The duct surrounds the pump's propeller, and it also holds down the cleaner's lid. Datum: the pump's axis, and the plane of the three post tops that it stands on, up positive.

The posts are at 47 mm radius, to the left, right and front, for 3.5 mm tapping screws. The propeller is 70 mm across, with blades from +6 to +13. From above, the outlet's collar dips in to +32; it is 72.1 to 72.2 mm outside and flares wider above +38.5.

The lid's sprung catch comes from the rear. Its nose is 20 mm wide, with its upper face at −3.6 and a barb 1.5 mm high on its tip. Shut, the tip is 41 mm from the axis; drawn back, it is at 49 mm. As the lid closes, the duct must push it back. Water in the hood pulls the catch up with 24 N.

Flooded, chlorinated. 20,000 a year.

A bore of 72 mm leaves the propeller 1 mm all round. It widens to 72.8 mm at the top, which serves as draft and gives the collar 0.3 mm of play. The duct is 37.5 mm high, so the collar overlaps it by 5.5 mm and little water slips back.

Three feet with gussets take the screws. To the rear, where there is no post, a 24 mm wide ledge reaches 48 mm from the axis. The catch hooks 7 mm under it, and clears it by 1 mm when drawn back. A 1.5 mm barb under the ledge's edge locks with the nose's barb when water lifts the lid.

The ledge is 2.4 mm thick. Loaded at its edge, 24 N x 9.3 mm on 23 mm³ gives 10 MPa, even without the two ribs above it. The ribs slope from high on the duct down to the edge and push the nose back as the lid closes. ABS is tough enough, and everything draws along the axis.

CAD program (CadQuery, mm):

```python
"""Pump duct."""

import math
import cadquery as cq

WALL = 2.4
RIB = 1.6
DRAFT = 1
FINE_DRAFT = 0.6
SCREW = dict(d=3.5, length=13, head=6.6, pilot=2.75, clear=3.9, boss=7.5)
TONGUE_WIDTH = 20
STRIKE_Y, STRIKE_WIDTH, STRIKE_RIB_SPAN, STRIKE_RAMP, BARB = 53, 24, 12, 35, 1.5  # the barbs of nose and strike interlock when water lifts the lid
PUMP_Y = 5
DUCT_Z, DUCT_TOP, DUCT_R, DUCT_TOP_R, DUCT_WALL, DUCT_SCREW_R, DUCT_ANGLES = 181, 218.5, 36, 36.4, 2.7, 47, (0, 180, 270)


def tan(degrees):
    return math.tan(math.radians(degrees))


def turned(profile):
    """A ring or disc about Z from its (radius, z) section."""
    return cq.Workplane("XZ").polyline(profile).close().revolve(360, (0, 0), (0, 1))


def make_pump_duct():
    high = DUCT_TOP - DUCT_Z
    duct = turned([(0, 0), (DUCT_R + DUCT_WALL, 0), (DUCT_R + DUCT_WALL - high * tan(FINE_DRAFT), high), (0, high)])

    tab = (
        cq.Workplane("XY")
        .center(DUCT_SCREW_R - 3.5, 0)
        .rect(17, 11)
        .extrude(WALL)
        .edges("|Z")
        .fillet(2)
        .faces(">Z")
        .workplane(origin=(DUCT_SCREW_R, 0, 0))
        .hole(SCREW["clear"])
    )
    gusset = (
        cq.Workplane("XZ")
        .polyline([(DUCT_R, 0), (DUCT_SCREW_R - 4, 0), (DUCT_SCREW_R - 4, WALL), (DUCT_R + 1, 16), (DUCT_R, 16)])
        .close()
        .extrude(RIB / 2, both=True)
    )
    for angle in DUCT_ANGLES:
        duct = duct.union(tab.rotate((0, 0, 0), (0, 0, 1), angle))
        duct = duct.union(gusset.rotate((0, 0, 0), (0, 0, 1), angle))

    # strike of the lid's catch; its two ribs are the ramp that pushes the catch back
    reach = STRIKE_Y - PUMP_Y
    strike = (
        cq.Workplane("XY")
        .center(0, reach / 2)
        .rect(STRIKE_WIDTH, reach)
        .extrude(WALL)
        .edges("|Z")
        .fillet(2)
    )
    grow = BARB * tan(DRAFT)
    barb = (
        cq.Workplane("XY")
        .center(0, reach - BARB / 2 - 0.1)
        .rect(TONGUE_WIDTH + 2 * grow, BARB + 2 * grow)
        .workplane(offset=-BARB)
        .rect(TONGUE_WIDTH, BARB)
        .loft()
    )
    ramp = (
        cq.Workplane("YZ")
        .polyline([(DUCT_R - 1, 0), (reach, 0), (reach, WALL), (DUCT_R + 1, STRIKE_RAMP), (DUCT_R - 1, STRIKE_RAMP)])
        .close()
        .extrude(STRIKE_WIDTH / 2, both=True)
    )
    grow = high * tan(FINE_DRAFT)
    duct = duct.union(strike).union(barb)
    for side in (1, -1):
        rib = (
            cq.Workplane("XY")
            .center(side * STRIKE_RIB_SPAN / 2, DUCT_R)
            .rect(1.2 + 2 * grow, 40 + 2 * grow)
            .extrude(high, taper=FINE_DRAFT)
        )
        duct = duct.union(ramp.intersect(rib))

    bore = turned([(0, 0), (DUCT_R + 0.6, 0), (DUCT_R, 0.8), (DUCT_TOP_R, high - 1), (DUCT_TOP_R + 0.9, high), (0, high)])
    return duct.cut(bore)


result = make_pump_duct()
```
